The elbow of a robot arm is open on one side, so that its motor and cable plugs can be reached. This cover closes it. Positions are from the centre of the opening's flat rim.

- Rim 300 mm across, with twelve M5 threads evenly spaced on a 286 mm circle.
- The motor's tail slants into the cover. Its highest edge is about 112 mm above the rim, 75 mm from the centre.
- Loose cable loops lie round the motor and must not chafe on sharp edges.
- The screws must be reached straight from above with a hexagon key.
- The elbow swings through the air at head height, so no thin edges or projecting heads.
- Dust and splashing water; the joint gets face sealant. Low weight counts, as the arm carries it.
- 400 covers a year.

The motor's tail sets the height. Inside, the roof is about 115 mm above the rim where the tail comes nearest, and 120 mm at the centre. A deep round shell like this suits a sand casting in A356: light, with soft inner corners for the cables. Spinning would give the shell, but not the screw seats.

The wall is 6 mm. The outside is almost a straight drum of 300 mm, rounded toward the top, 126 mm high at the centre.

On such a steep side the screws would have no way in. So twelve flutes are sunk into it, one over each screw, down to a flange 10 mm thick. What stands between them looks like ribs. Inside, the metal follows each flute, so the wall isn't cut through. Spot faces 2 mm deep give the M5 heads a flat seat, 8 mm above the rim.

Plainly cut, the flutes would meet the outside in sharp corners of about 90°, at head height. So their outer edges have a 3 mm radius on the pattern, up both sides and over the top. The flange's edge between the ribs has only 1 mm, as the screw's seat ends 1.6 mm behind it. It lies up to 0.5 mm back from the ribs.

Milling leaves the rim's inner edge sharp. Between the screws that edge lies on the elbow's rim, where no cable reaches it, and the joint keeps its full 6 mm. At each screw the metal stands 2 to 5 mm out over the elbow's opening, and a loose cable could touch it. There the edge is rounded by 1 mm after milling.

The part in CadQuery (millimetres):

```python
"""Elbow dome."""

import math
import cadquery as cq

CLEAR = 5.5  # ISO 273, M5
SINK = 9.5  # counterbore for ISO 4762, M5
DRAFT = 1.2
CAST_EDGE = 3
DOME_R = 150
DOME_H = 118
DOME_WALL = 6
DOME_SIDE = [(0, 0), (DOME_R, 0), (DOME_R - 2, 62, 120), (DOME_R - 16, DOME_H, 40), (0, DOME_H + 8)]
SCREW_PCD = 286
SCREW_COUNT = 12
SCREW_LEVEL = 8
DOME_FLANGE = 10


def turn(profile):
    """Revolves (radius, level) points about Z; a third number rounds that corner."""
    outline = cq.Workplane("XZ").moveTo(*profile[0])
    for before, here, after in zip(profile, profile[1:], profile[2:] + profile[:1]):
        if len(here) == 2:
            outline = outline.lineTo(*here)
            continue
        p = cq.Vector(*here[:2])
        a = (cq.Vector(*before[:2]) - p).normalized()
        b = (cq.Vector(*after[:2]) - p).normalized()
        half = a.getAngle(b) / 2
        run = here[2] / math.tan(half)
        start, end = p + a * run, p + b * run
        middle = p + (a + b).normalized() * (here[2] / math.sin(half) - here[2])
        outline = outline.lineTo(start.x, start.y).threePointArc((middle.x, middle.y), (end.x, end.y))
    return outline.close().revolve(360, (0, 0), (0, 1))


def dome_skin():
    # the ribs stand between the screws' flutes
    flutes = (
        cq.Workplane(cq.Plane((0, 0, DOME_H + 10), (1, 0, 0), (0, 0, -1)))
        .polarArray(SCREW_PCD / 2 + 10, 0, 360, SCREW_COUNT)
        .slot2D(20 + 16, 16)
        .extrude(DOME_H + 11, taper=DRAFT)
    )
    # The seam lies on a rib, clear of the flutes
    dome = turn(DOME_SIDE).rotate((0, 0, 0), (0, 0, 1), 195).cut(flutes)
    # The flutes' outer edges: each rounding starts at the foot and runs on over the flute's top
    dome = (
        dome.edges()
        .filter(lambda e: 1 < e.Center().z < 40 and e.geomType() != "LINE")
        .fillet(CAST_EDGE)
    )
    # The flange closes the flutes below, a little behind the ribs
    flange = turn([(0, 0), (DOME_R - 0.5, 0), (DOME_R - 0.7, DOME_FLANGE, 1), (0, DOME_FLANGE)])
    return dome.union(flange.rotate((0, 0, 0), (0, 0, 1), 195))


def dome_room():
    room = turn(
        [(max(r - DOME_WALL, 0), max(z - DOME_WALL, 0), *(e - DOME_WALL for e in edge)) for r, z, *edge in DOME_SIDE]
    ).rotate((0, 0, 0), (0, 0, 1), 195)
    # rounded at the foot, which stands over the elbow's opening, beside the cables
    boss = turn([(0, -0.1), (10.5, -0.1, 1), (14.5, DOME_H + 10), (0, DOME_H + 10)]).val()
    bosses = (
        cq.Workplane("XY")
        .polarArray(SCREW_PCD / 2, 0, 360, SCREW_COUNT)
        .eachpoint(lambda loc: boss.moved(loc), True)
    )
    return room.cut(bosses)


dome = dome_skin().cut(dome_room())

result = (
    dome.copyWorkplane(cq.Workplane("XY", origin=(0, 0, DOME_FLANGE)))
    .polarArray(SCREW_PCD / 2, 0, 360, SCREW_COUNT)
    .cboreHole(CLEAR, SINK, DOME_FLANGE - SCREW_LEVEL)
)
```
